The electronics deck in a drone's nose slopes down and forward from a cross beam, at 115° to the beam's upright front face, and would shake on its own flange. Two of these parts brace it, each between an M4 thread in the beam's face, 32.1 mm up from the corner where the two surfaces meet, and an M4 thread in the deck's upper face, 47.2 mm out from that corner. In a hard landing each one is pushed or pulled with up to 200 N. It is damp in there, and 4,000 are needed a year.

Two screws in two planes, joined by the shortest way: that is a strip with a foot at each end. It is laser cut from 3 mm 5052-H32, 14 mm wide, bent twice and anodised.

The surfaces meet at 115°, so the bends must add up to 65°. The strip rises from the deck at 22° and turns another 43° to lie flat on the beam. Both inner radii are 3 mm, one thickness.

The upper foot is the weak place, since a pull has a part that bends it off the beam: 200 N × sin 43° × 10 mm from screw to corner is 1.4 N m, on a section of 9.5 × 3² / 6 = 14 mm³ beside the hole. That gives about 100 MPa, half of what the sheet bears. Along the strip itself 200 N is only 5 MPa.

The holes are 4.5 mm for M4, which leaves some play to settle the deck before the screws are tightened. The free corners are rounded to 3 mm.

The model, in FreeCAD:

```python
"""Front stay."""

import math
import FreeCAD as App
import Part
from FreeCAD import Vector

STATION = (-378, 382)
CROSS_W = 44
NOSE = Vector(0, -493, 317)


def sin(degrees):
    return math.sin(math.radians(degrees))


def cos(degrees):
    return math.cos(math.radians(degrees))


def tan(degrees):
    return math.tan(math.radians(degrees))


RIVET_Z = 10.5  # no further from a cross beam's middle, so that a rivet nut's bead of 10 mm forms clear of the screw ports
STAY_Z = RIVET_Z
STAY_W, STAY_T, STAY_FOOT, STAY_SCREW, STAY_REACH = 14, 3, 12, 6, 40  # two stays brace each deck; how far out along it they land
DECK_SLOPE = 25


def deck_root():
    """Where the deck's upper face, run on, meets the cross beam's."""
    y = STATION[0] - CROSS_W / 2
    return Vector(0, y, NOSE.z + (y - NOSE.y) * tan(DECK_SLOPE))


def bend(angle):
    """The turn of a bend that starts at y = 0; bends have an inner radius of one thickness."""
    return App.Placement(Vector(0, 0, 0), App.Rotation(Vector(1, 0, 0), angle), Vector(0, 0, 2 * STAY_T))


def stay():
    """A strip with a foot at each end, in the frame of the foot that lies on the deck."""
    slope, outer = DECK_SLOPE, 2 * STAY_T
    high = STATION[1] + STAY_Z - STAY_SCREW - 4 - deck_root().z  # of the upper corner, over the deck's root
    run, rise = STAY_REACH + high * sin(slope), high * cos(slope)
    lower = math.degrees(math.atan2(rise, run))
    upper = 90 - slope - lower
    taken = [outer * tan(angle / 2) for angle in (lower, upper)]
    length, half = math.hypot(run, rise) - sum(taken), STAY_W / 2
    hole = STAY_SCREW + 4 - taken[1]
    height = hole + STAY_FOOT - STAY_SCREW

    # Frames of the flats and of the middles of the bends
    foot = App.Placement()
    lower_middle = bend(lower / 2)
    strip = bend(lower)
    strip_end = strip * App.Placement(Vector(0, length, 0), App.Rotation())
    upper_middle = strip_end * bend(upper / 2)
    head = strip_end * bend(upper)

    def point(frame, y, z):
        return frame.multVec(Vector(-half, y, z))

    def line(a, b):
        return Part.LineSegment(a, b).toShape()

    def arc(a, b, c):
        return Part.Arc(a, b, c).toShape()

    # Side profile, extruded over the width
    t = STAY_T
    profile = Part.Wire([
        line(point(foot, -STAY_FOOT, 0), point(foot, 0, 0)),
        arc(point(foot, 0, 0), point(lower_middle, 0, 0), point(strip, 0, 0)),
        line(point(strip, 0, 0), point(strip_end, 0, 0)),
        arc(point(strip_end, 0, 0), point(upper_middle, 0, 0), point(head, 0, 0)),
        line(point(head, 0, 0), point(head, height, 0)),
        line(point(head, height, 0), point(head, height, t)),
        line(point(head, height, t), point(head, 0, t)),
        arc(point(head, 0, t), point(upper_middle, 0, t), point(strip_end, 0, t)),
        line(point(strip_end, 0, t), point(strip, 0, t)),
        arc(point(strip, 0, t), point(lower_middle, 0, t), point(foot, 0, t)),
        line(point(foot, 0, t), point(foot, -STAY_FOOT, t)),
        line(point(foot, -STAY_FOOT, t), point(foot, -STAY_FOOT, 0)),
    ])
    body = Part.Face(profile).extrude(Vector(STAY_W, 0, 0))

    # Only the corners at the two ends run through the thickness
    corners = [e for e in body.Edges if len(e.Vertexes) == 2 and abs(e.Length - t) < 1e-4]
    body = body.makeFillet(3, corners)

    # Screw holes
    foot_hole = Part.makeCylinder(4.5 / 2, t + 2, Vector(0, -STAY_SCREW, -1))
    head_hole = Part.makeCylinder(4.5 / 2, t + 2, Vector(0, hole, -1)).transformed(head.toMatrix())
    return body.cut(foot_hole).cut(head_hole)


result = stay()
Part.show(result)
```
